Job: hang a strap loop from the side of a prosthetic hand's leather cuff. Take the screw on the cuff's outer face as datum. The part is trapped there between the leather and a stiff bar 16 mm high, in a bed 1 mm deep and 28.4 mm wide, with a 5 mm aluminium screw barrel through its middle.

The loop is 3 mm wire with a straight side 28 mm long. That side should lie about 20 mm below the screw and 3 to 4 mm in toward the arm, and the loop must still swing. Below the bar the cuff rounds under the arm at 13 mm radius, from a centre 5 mm below the screw.

The strap pulls with about 55 N, inward and down. The loop arrives already bent, so it can't be threaded in endwise. Sweat and rain; 80 a year.

Because the loop is already closed, the metal has to close round it. Copper sheet of 1 mm, half-hard, is soft enough to do that with pliers and fills the bed's depth. The blank is cut flat, bent to an open hook, hung on the wire and curled shut through 280° to a 3 mm eye.

The plate is 28 mm wide, which leaves 0.2 mm a side in the bed and covers the loop's straight side. Just below the bar it bends 30° inward, so that the 11 mm leg follows the cuff and the strap's inward pull presses it on to the leather.

At the 5.3 mm screw hole, 55 N on 22.7 mm² is 2.4 MPa. The pull tries to open the curl with 55 × 2 = 110 N mm, about 24 MPa in the sheet. It bends the leg harder: the eye hangs 12 mm below the bar's lower edge, and if the leather gives way, 55 × 12 = 660 N mm on 28 × 1² / 6 = 4.67 mm³ is 141 MPa there. Annealed copper yields at about 60 MPa and half-hard at about 180 MPa, so the sheet must be half-hard.

Wet with sweat, copper eats away an aluminium barrel that it touches, and the barrel carries the strap. The cuff screws' designer is therefore asked for a brass screw at each keeper, in the present size: a post with a 5 mm barrel 7 mm long, and an M4 × 6 screw with a nylon locking patch. Both halves must be brass, because an aluminium one would corrode against the other. The keeper's 5.3 mm hole takes the brass barrel as it is. No keeper may be fitted on an aluminium barrel.

CAD program (FreeCAD, mm):

```python
"""Strap keeper. Origin on the side bar's inner face at the screw."""

from math import copysign, cos, radians, sin
import FreeCAD as App
import Part
from FreeCAD import Vector

BARREL_HOLE = 5.3  # for the 5 mm barrel of a brass screw: wet copper eats aluminium
KEEPER_T, KEEPER_W, KEEPER_TOP, KEEPER_KNEE, KEEPER_LEAN, KEEPER_BEND_R, KEEPER_LEG, KEEPER_CURL = 1, 28, 7.5, -8.4, 30, 2, 11, 280
LOOP_WIRE = 3


def polar(length, angle):
    return Vector(length * cos(radians(angle)), 0, length * sin(radians(angle)))


def runs(line, offset=0):
    """A bent sheet's section is a start, a heading and legs of (flat, turn to the left, radius).
    Gives the points of its flats (two) and bends (three), offset to the left."""
    at, heading, legs = line
    out = []
    for flat, turn, radius in legs:
        end = at + polar(flat, heading)
        out.append([p + polar(offset, heading + 90) for p in (at, end)])
        r = copysign(radius, turn)
        centre = end + polar(r, heading + 90)
        out.append([centre - polar(r - offset, heading + turn * k + 90) for k in (0, 0.5, 1)])
        at = centre - polar(r, heading + turn + 90)
        heading += turn
    return out


def section(y, line, thickness):
    """The face of a sheet that lies to the right of its line."""
    path = runs(line)
    back = [run[::-1] for run in runs(line, -thickness)[::-1]]
    ring = [*path, [path[-1][-1], back[0][0]], *back, [back[-1][-1], path[0][0]]]
    edges = [Part.LineSegment(*run).toShape() if len(run) == 2 else Part.Arc(*run).toShape() for run in ring]
    return Part.Face(Part.Wire(edges)).translated(Vector(0, y, 0))


def keeper_line():
    """The keeper's face toward the side bar, from its top down and round the loop."""
    return Vector(KEEPER_T, 0, KEEPER_TOP), -90, [(KEEPER_TOP - KEEPER_KNEE, -KEEPER_LEAN, KEEPER_BEND_R), (KEEPER_LEG, KEEPER_CURL, LOOP_WIRE / 2)]


keeper = section(-KEEPER_W / 2, keeper_line(), KEEPER_T).extrude(Vector(0, KEEPER_W, 0))
keeper = keeper.cut(Part.makeCylinder(BARREL_HOLE / 2, 4 * KEEPER_T, Vector(-2 * KEEPER_T, 0, 0), Vector(1, 0, 0)))

result = keeper
Part.show(result)
```
